In a small three-way gas valve, soft PTFE seats are squeezed round a 6.5 mm ball at 4 MPa and would creep into the gas passages. One of these parts in each of the three ports prevents that. Distances run outward from the ball's centre along the port.

- Fits a reamed 3 mm hole in the brass body, which opens into the seat pocket at 4.5 (5 in the lower port).
- The hole's outer end meets a 118 degree drill cone with its apex at 6.3, in a 9 mm bore.
- A pipe end may reach in to 14.5.
- Passes through 3 mm openings in the seats and keeps them from turning with the ball.
- Never touches the ball, whose side hole is 2.5 mm.
- Clear passage at least 2 mm; dry gas, oxygen included.
- Stays put without adhesive; 1,200 a year.

Creep is stopped by a rigid sleeve that runs through the PTFE almost to the ball. Brass matches the body and is drilled, turned and parted off in one chucking, so bore and outside run true.

The shank is 3.015 mm, a 0.015 mm press in the reamed hole. With a 2.2 mm bore its wall is 0.41 mm. The seat's 4 MPa gives 4 × 1.5/0.41 = 15 MPa of hoop stress, which is small for brass. The bore also lies inside the ball's 2.5 mm hole.

The tip ends at 3.4 mm from the centre. Its nearest edge is then 0.3 mm off the ball, so metal never rubs. A 0.15 mm chamfer leads it into the hole.

A 5 mm head, coned underneath to match the drill point, sets the depth as the liner is pressed home. It ends at 9 mm, well short of the pipe.

CAD program (build123d, mm):

```python
"""Port liner. Pressed into a port until its head seats. It reaches into the seats, keys them, and keeps them from creeping into the passage"""

from build123d import *

DRILL_POINT = 0.3
NPT_DRILL = 9  # the standard's core is 8.7
PORT_FLOOR = 9
PORT_APEX = PORT_FLOOR - DRILL_POINT * NPT_DRILL
LINER_D, LINER_BORE, LINER_PRESS, LINER_TIP, LINER_HEAD_D, LINER_EDGE = 3, 2.2, 0.015, 3.4, 5, 0.15


def section(*points):
    """A half section of (radius, z) or (radius, z, corner radius) points, to revolve about z."""
    with BuildSketch(Plane.XZ) as sketch:
        with BuildLine():
            Polyline(*[p[:2] for p in points], close=True)
        make_face()
        for r, z, corner in [p for p in points if len(p) == 3]:
            fillet(sketch.vertices().sort_by_distance((r, z, 0))[0], corner)
    return sketch.sketch


bore, r, head = LINER_BORE / 2, (LINER_D + LINER_PRESS) / 2, LINER_HEAD_D / 2
under_head = [(radius, PORT_APEX + 2 * DRILL_POINT * radius) for radius in (r, head)]
with BuildPart() as liner:
    revolve(section((bore, LINER_TIP), (r - LINER_EDGE, LINER_TIP), (r, LINER_TIP + LINER_EDGE), *under_head, (head, PORT_FLOOR), (bore, PORT_FLOOR)))

result = liner.part
```
